The first piece of a gramophone's hollow arm turns the sound passage from a nearly level tube down into the post. The datum is the post's axis at the top of its turning sleeve. The sleeve is 34 mm across there, with a spigot above it, 29.8 mm across and 6.5 high, and a 27 mm bore. The tube comes in at 12° below level, sloping down away from the post. Its end is 21.5 mm outside and 19 inside, and needs a seat 7 mm deep; the mouth of that seat is 57.3 mm out and 30.4 mm up. About 0.3 kg hangs from the tube, its centre up to 130 mm from the post. Both joints are soft-soldered and must be airtight. The passage should widen toward the post, without sharp steps. It is the most visible metal on the machine. 200 a year.

A bend that also widens from 19 to 27 mm cannot come from plain tube, so I cast it. Sand casting round a core suits 200 a year, and brass CC754S solders to both neighbours and takes a dark nickel plating. The soldering seats stay bare.

From the post the arm rises 8 mm, turns through 102° on a 28 mm radius and runs 24 mm straight. Outside it keeps the sleeve's 34 mm round the bend and then tapers to 28 at the nose. Inside, the 27 mm passage narrows to 19 in the first 14 mm of that straight, so the tube's seat starts from a round bore.

Both ends are faced and counterbored on the mill: 30 mm across and 7 deep for the spigot, 21.6 mm for the tube. The thinnest wall is the 2 mm round the spigot, which backs it up.

The model, in OpenSCAD:

```openscad
// Tone arm.

$fn = 96;

POST_D = 34;
ARM_FOOT = 8;
ARM_R = 28;
ARM_BEND = 102;
ARM_TAPER = 24;
NOSE_D = 28;
POST_BORE = 27;
POST_SOCKET = 30;
TUBE_SOCKET = 21.6;
SOCKET_L = 7;
TUBE_D = 22;
TUBE_WALL = 1.5;

TUBE_BORE = TUBE_D - 2 * TUBE_WALL;
eps = 0.01;

module after_bend(lead, radius, angle) {
    translate([radius, 0, lead])
        rotate([0, angle, 0])
            translate([-radius, 0, 0])
                children();
}

// A solid trunk from the origin up z: a straight, a bend toward +x, and a taper.
module duct(bend_d, end_d, lead, radius, angle, taper) {
    cylinder(d = bend_d, h = lead + eps);

    translate([radius, 0, lead])
        rotate([90, 0, 180])
            rotate_extrude(angle = angle)
                translate([radius, 0])
                    circle(d = bend_d);

    after_bend(lead, radius, angle)
        translate([0, 0, -eps])
            cylinder(d1 = bend_d, d2 = end_d, h = taper + eps);
}

// Places children at the centre of the nose face, with z pointing out of the arm.
module nose() {
    after_bend(ARM_FOOT, ARM_R, ARM_BEND)
        translate([0, 0, ARM_TAPER])
            children();
}

module post_socket() {
    translate([0, 0, -eps])
        cylinder(d = POST_SOCKET, h = SOCKET_L + eps);
}

module tube_socket() {
    depth = SOCKET_L + 0.3;
    nose()
        translate([0, 0, -depth])
            cylinder(d = TUBE_SOCKET, h = depth + eps);
}

module tube_bore() {
    depth = SOCKET_L + 3;
    nose()
        translate([0, 0, -depth - eps])
            cylinder(d = TUBE_BORE, h = depth + 2 * eps);
}

difference() {
    duct(POST_D, NOSE_D, ARM_FOOT, ARM_R, ARM_BEND, ARM_TAPER);
    duct(POST_BORE, TUBE_BORE, ARM_FOOT, ARM_R, ARM_BEND, ARM_TAPER - SOCKET_L - 3);
    post_socket();
    tube_socket();
    tube_bore();
}
```
